The left end of a hot-water tank at 80 °C needs insulating. From the middle of the tank's floor: the end plate is 187 mm wide, and a flange stands out from 244 mm up. Slabs 25 mm thick already cover the front, rear and underside, and a sheet jacket round them is 233 mm wide inside, with its floor 26.5 mm below the tank's. The jacket runs 25 mm past the end plate and is open there. A heater boss, 44 mm in diameter and 24 mm long, stands out 40 mm up. An M5 earth stud stands 170 mm up, with its cable lug pointing down; it must stay in reach. There is no load. The need is 20 a year.

Nothing presses on this piece, so I cut it with a knife from 25 mm felt and glue it to the end plate. That thickness ends flush with the jacket. Over 230 x 265 mm with a 60 K difference it lets through about 6 W, where bare steel would lose some 35 W.

The slab reaches down to the jacket's floor and across the ends of the other slabs, so their joints are covered. It is 3 mm narrower than the jacket, to slip in, and stops about 5 mm under the flange.

The boss gets a 52 mm hole, 4 mm clear all round. For the earth stud I cut a 70 mm window. Its centre is 15 mm below the stud, because the lug and its cable point down, and a nut driver gets in without tearing the felt.

The part in build123d (millimetres):

```python
"""Left wool, drawn flat: x runs across the tank from its middle, y up from the level of its floor, z outward from the end plate."""

from build123d import *

CUT = Mode.SUBTRACT
FRAME_TOP = 810
TANK_W = 180
TANK_H = 250
TANK_T = 1.5
GASKET_SHUT = 1.6
TANK_Z = FRAME_TOP - GASKET_SHUT - TANK_H
BOSS_D = 44
HEATER_Z = 40
HEATERS = {-1: (0,), 1: (-58, 0)}
TANK_EARTH_Z = 170
WOOL_T = 25
WOOL_TOP = 797
JACKET_W = TANK_W + 2 * (TANK_T + WOOL_T)


def circles(d, points):
    with Locations(*points):
        Circle(d / 2, mode=CUT)


WOOL_H = WOOL_TOP - TANK_Z + TANK_T


def wool(length, width, middle, holes, d, windows=()):
    with BuildPart() as slab:
        with BuildSketch():
            with Locations((0, middle)):
                Rectangle(length, width)
            for point in holes:
                circles(d, [point])
            for point in windows:
                circles(70, [point])
        extrude(amount=WOOL_T)
    return slab.part


heaters = HEATERS[-1]
windows = [(0, TANK_EARTH_Z - 15)]

result = wool(JACKET_W - 2 * TANK_T, WOOL_H + WOOL_T, (WOOL_H - WOOL_T) / 2 - TANK_T, [(y, HEATER_Z) for y in heaters], BOSS_D + 8, windows)
```
